Where a signal cable leaves a motor's rear cover, water must stay out, both under the outlet cap and along the cable. Datum: the midpoint between the cap's two screws, on the cover's flat; x points toward the motor's front, z up.
- Cover: opening 8 × 8.4 mm, centred.
- Cap foot: corners (−6.5, ±11.3), (9, −11.3), (14.5, −5.1), (9.15, 11.3); it stops 1.15 mm above the flat on 4 mm feet at y = ±7.8.
- Cap passage: heading turned 18° from +x toward +y; round top of radius 4.05 mm about a line 7.6 mm up and 0.9 mm to the right; sides spread 3.5° downward; it runs from 9.6 to 12.1 mm out, with free space to 14 mm.
- Cable: 5.6 mm, leaning a further 12° aside and 12° up. A sleeve 0.3 mm thick covers it from outside up to 11.4 mm out.
- Dust and water jets (IP55), oil mist, up to 80 °C. 30,000 a year.

Two separate seals would meet at a corner and leak there, so I mould the flat seal and the cable's bush as one piece. Nitrile stands oil mist and the 80 °C.

The foot follows the cap's outline and is 1.5 mm thick. The cap stops at 1.15 mm, so it is squeezed by 23%. Holes of 4.2 mm let the cap's feet through, and the opening clears the cover's hatch.

The bush has a round top of 4.4 mm radius where the passage has 4.05 mm. That takes 0.35 mm out of a 1.6 mm wall, or 22%, and presses the rubber on the cable. Its sides spread by the same 3.5° as the passage.

The bore is tilted 12° both ways, so the cable leaves at its own angle without opening a gap on one side. The outer half of the bore is 0.3 mm larger in radius for the sleeve; the inner half seals on the bare jacket.

CAD program (build123d, mm):

```python
"""Encoder grommet."""

import math
from build123d import *

GASKET_T = 1.5
HATCH = (8, 8.4)  # passes the cable's plug
SIGNAL_CABLE_D = 5.6
SIGNAL_SCREW_Y = 7.8
SIGNAL_CABLE_H = 7.6
SIGNAL_EXIT = 18
SIGNAL_MOUTH = 12.2
SIGNAL_FOOT = [(-6.5, 11.3, 1), (-6.5, -11.3, 1), (9, -11.3, 5), (14.5, -5.1, 1), (9.15, 11.3, 1.5)]
SIGNAL_ASIDE = -0.9  # of the cable in the cap's mouth; minus is to the right, looking out
SHUT_OFF = 3.5  # degrees by which the sides of the cap's mouth lean, as the halves of the cap's mould shut on each other along them
SIGNAL_FLARE = SIGNAL_CABLE_H * math.tan(math.radians(SHUT_OFF))
SIGNAL_LEAN = (12, 12)
BUSH_WALL = 1.6
BUSH_L = 3.6
SLEEVE_T = 0.3  # the shrink sleeve that eases the cable's first bend ends halfway into the bush, which seals on the jacket behind it
BASE = (Align.CENTER, Align.CENTER, Align.MIN)
TOP = (Align.CENTER, Align.CENTER, Align.MAX)


def both_sides(points):
    """Corners on the +y side, completed by their mirror image."""
    return [*points, *[(x, -y, *rest) for x, y, *rest in reversed(points)]]


def outline(points, plane=Plane.XY):
    """A face through corners (x, y[, radius])."""
    if sum(a[0] * b[1] - a[1] * b[0] for a, b in zip(points, [*points[1:], points[0]])) < 0:
        points = points[::-1]
    with BuildSketch(plane) as sketch:
        Polygon(*[p[:2] for p in points], align=None)
        for x, y, radius in (p for p in points if len(p) == 3):
            fillet(sketch.vertices().sort_by_distance((x, y, 0))[0], radius)
    return sketch.sketch


def arch(cable_d, height, mouth, grow=0.0, back=0.0, turn=0, aside=0.0, flare=0.2):
    """The round-topped block that a cable passes, ending just outside a cap's mouth; each side stands out by flare at its foot."""
    r = cable_d / 2 + BUSH_WALL + grow
    with BuildPart() as block:
        with BuildSketch(Plane.YZ.rotated((0, 0, turn)).offset(mouth + 1)):
            with BuildLine():
                Polyline((aside - r, height), (aside - r - flare, 0), (aside + r + flare, 0), (aside + r, height))
                ThreePointArc((aside + r, height), (aside, height + r), (aside - r, height))
            make_face()
        extrude(amount=-BUSH_L - back)
    return block.part


STOP_D = 4  # two feet under the cap limit the squeeze of its seal


def cable_line(mouth, height, lean, turn=0, aside=0.0):
    """The middle of a bush in its cap, with x along the cable."""
    return Rot(0, 0, turn) * Pos(mouth + 1 - BUSH_L / 2, aside, height) * Rot(0, 0, lean[0]) * Rot(0, -lean[1], 0)


SIGNAL_LINE = cable_line(SIGNAL_MOUTH, SIGNAL_CABLE_H, SIGNAL_LEAN, SIGNAL_EXIT, SIGNAL_ASIDE)


def grommet(foot, opening, screw_y, bush, line, cable_d):
    """The seal under a cap, in one with the bush that the cap squeezes round the cable."""
    with BuildPart() as seal:
        extrude(outline(foot), amount=GASKET_T)
        extrude(outline(opening), amount=GASKET_T, mode=Mode.SUBTRACT)
        add(bush)
        with Locations(line * Rot(0, 90, 0)):
            Cylinder(cable_d / 2, BUSH_L, align=TOP, mode=Mode.SUBTRACT)
            Cylinder(cable_d / 2 + SLEEVE_T, BUSH_L, align=BASE, mode=Mode.SUBTRACT)
        with GridLocations(1, 2 * screw_y, 1, 2):
            Hole(STOP_D / 2 + 0.1)
    return seal.part


opening = both_sides([(-HATCH[0] / 2, HATCH[1] / 2, 1), (HATCH[0] / 2 + 2, HATCH[1] / 2, 1)])
bush = arch(SIGNAL_CABLE_D, SIGNAL_CABLE_H, SIGNAL_MOUTH, turn=SIGNAL_EXIT, aside=SIGNAL_ASIDE, flare=SIGNAL_FLARE)

result = grommet(SIGNAL_FOOT, opening, SIGNAL_SCREW_Y, bush, SIGNAL_LINE, SIGNAL_CABLE_D)
```
